Four M4 bolts hold a small aircraft's thin-skinned wing down on its fuselage. At the two rear ones, a post inside the wing must take the bolt's head and pass its force on. Datum: x aft from the leading edge, z up from the flat underside, y from the bolt's axis.

- Bolt axis: x 165, upright. Button head 7.6 mm wide and 2.2 high, to lie below the wing's upper surface, which is at z 11.6 there and slopes down aft.
- Skins: 0.4 mm, plus 0.1 mm of glue.
- A rib's flat face stands at y 7, on the right for one bolt and on the left for the other.
- Stringers leave x 156 to 177 free.
- Load: 23 N per bolt at 4 g, plus tightening.
- Six a year.

Thin skins would crush under a bolt head, so the post carries the head itself and hands the force to the rib. It is a 13 mm round column in PA12, printed from powder because its top follows the wing's slope.

The head sits at z 8 in an 8.2 mm well. Its top is then at z 10.2, 1.4 mm below the surface at the axis. Under the head remain 7.5 mm of nylon with a 4.5 mm hole. The bearing area is about 29 mm², so 23 N makes 0.8 MPa before tightening.

A 9 mm wide flat reaches the rib at y 7 and gives roughly 100 mm² of glue, loaded to 0.2 MPa. I put the same flat on the other side too, so one shape serves both bolts.

The part in build123d (millimetres):

```python
"""Rear post."""

import math
from build123d import *

ON = (Align.CENTER, Align.CENTER, Align.MIN)
CUT = Mode.SUBTRACT
PLY = 3
BOND = 0.1  # glue line
KINK = 375  # where the centre wing ends
ROOT_CHORD = 205
WING_THICK = 0.123  # of the chord; flat-bottomed, much like Clark Y
CHORD_SLOPE = 0.034  # of the chord line against the flat underside
FLAT_FROM = 0.3  # of the chord
WING_SKIN = 0.4
RIB_FIT = WING_SKIN + BOND  # what is glued inside keeps so far from the outside
WING_EDGE = 0.65  # half the trailing edge's thickness
CENTRE_RIBS = (50, 160, 268, KINK)  # outboard faces
BOLT_X, BOLT_Y = (35, 165), 40  # wing seat, four M4 on 80 x 130, sunk in wells
BOLT_SEAT, BOLT_WELL, POST_D = 8, 8.2, 13


def patch(x, y, radius=0, mode=Mode.ADD):
    """A rectangle between pairs of limits."""
    with Locations((sum(x) / 2, sum(y) / 2)):
        size = abs(x[1] - x[0]), abs(y[1] - y[0])
        RectangleRounded(*size, radius, mode=mode) if radius else Rectangle(*size, mode=mode)


def about(middle, size):
    return middle - size / 2, middle + size / 2


def between(a, b, t):
    return a + (b - a) * t


def along(origin, way):
    """The place of a round piece whose z points this way."""
    return Plane(origin, z_dir=way).location


def bore(origin, way, d, length, lead_in=0):
    """A hole from origin along way, with a chamfer at its mouth."""
    with Locations(along(origin, way)):
        Cylinder(d / 2, length, align=ON, mode=CUT)
        if lead_in:
            Cone(d / 2 + lead_in, d / 2, lead_in, align=ON, mode=CUT)


def foil(s, nose, chord, thick, edge, inset=0, flat=False):
    """A point (x, height) on an aerofoil; s runs from -1 (trailing edge, below) over 0 (nose) to 1 (trailing edge, above)."""

    def outside(s):
        u, x = abs(s), s * s
        half = 5 * thick * chord * (0.2969 * u - 0.126 * x - 0.3516 * x**2 + 0.2843 * x**3 - 0.1036 * x**4) + edge * x  # NACA thickness
        under = (edge + CHORD_SLOPE * chord) * max(1 - u / math.sqrt(FLAT_FROM), 0) ** 2.5 if flat else -half
        return Vector(nose + chord * x, under + 2 * half * (s > 0))

    way = (outside(s + 1e-4) - outside(s - 1e-4)).normalized()
    point = outside(s) + Vector(way.Y, -way.X) * inset
    return point.X, point.Y


def centre(y, s, inset=0):
    x, z = foil(s, 0, ROOT_CHORD, WING_THICK, WING_EDGE, inset, flat=True)
    return Vector(x, y, z)


def contour(surface, station, s0, s1, inset=0, steps=20):
    return Edge.make_spline([surface(station, between(s0, s1, k / steps), inset) for k in range(steps + 1)], parameters=list(range(steps + 1)))


def closed(*curves):
    """The face inside curves that follow each other, with straight lines across the gaps."""
    edges = []
    for curve, following in zip(curves, curves[1:] + curves[:1]):
        edges.append(curve)
        if (curve @ 1 - following @ 0).length > 1e-5:
            edges.append(Edge.make_line(curve @ 1, following @ 0))
    return Face(Wire(edges))


def section(surface, station, inset=0, start=0, end=1):
    return closed(contour(surface, station, -end, -start, inset), contour(surface, station, start, end, inset))


def aerofoil_body(surface, stations, inset=0, start=0, end=1):
    with BuildPart() as body:
        loft([section(surface, station, inset, start, end) for station in stations], ruled=True)
    return body.part


x = BOLT_X[1]

with BuildPart() as post:
    with BuildSketch():
        with Locations((x, 0)):
            Circle(POST_D / 2)
        patch(about(x, 9), about(0, 2 * (CENTRE_RIBS[0] - PLY - BOLT_Y)))
    extrude(amount=30)
    add(aerofoil_body(centre, (-20, 20), RIB_FIT, 0.1, 0.97), mode=Mode.INTERSECT)
    bore((x, 0, 0), (0, 0, 1), 4.5, 30)
    bore((x, 0, BOLT_SEAT), (0, 0, 1), BOLT_WELL, 30)

result = post.part
```
